- 600 a year, for the two driven wheels of a 50 kg indoor robot.
- The tyre sits on an aluminium rim, 136 mm in diameter and 40 mm wide, with 1 mm chamfers at its edges.
- The axle's middle runs 80 mm above the floor.
- The wheel stands in an opening of the base plate. Measured from the wheel's centre, the plate's edges are 83 mm away in front and behind, and 24 mm away on the inner side.
- Load: 170 N standing, 290 N when the robot is pushed; drive torque up to 13 N m.
- It runs on hard floors, short carpet and 1:12 ramps, and often turns on the spot.

The axle height sets the outside at 160 mm, which passes freely through the 166 mm long opening. On the 136 mm rim that makes the rubber 12 mm thick.

Natural rubber grips hard floors and ramps well. The ring has no undercut, so it is pressed in a simple two-part mould with a core.

The tyre is moulded smaller than it sits, with a bore of 134 mm and an outside of 158.2 mm, and the model below shows it so. Pressed rubber of this size comes out up to about 1 mm over or under. A bore of 136.1 mm, which allows for a 0.05 mm bond line all round, would leave some tyres up to 1.1 mm loose on the rim; from 134 mm, even the widest bore is still 1 mm under it. Stretched 1.5% onto the rim, the tyre grips all round while the adhesive sets, and measures 160 mm outside. The bond has an easy task: 13 N m at a radius of 68 mm is 191 N, over 16,000 mm² of rim, or 0.012 MPa. No ribs or grooves are needed to key it.

The tyre is as wide as the rim. Its outer edges are rounded to 9 mm, so about 22 mm of flat tread meets the floor, and a narrower tread scrubs less when the robot turns on the spot.

The part in CadQuery (millimetres):

```python
"""Tyre."""

import cadquery as cq

# As moulded; stretched onto the 136 rim, the tyre measures 160 outside.
BORE_D = 134
TYRE_D = 158.2
WHEEL_W = 40

tyre = (
    cq.Workplane("XY")
    .cylinder(WHEEL_W, TYRE_D / 2)
    .edges("%CIRCLE")
    .fillet(9)
    .faces(">Z")
    .workplane(origin=(0, 0, 0))
    .hole(BORE_D)
)

result = tyre
```
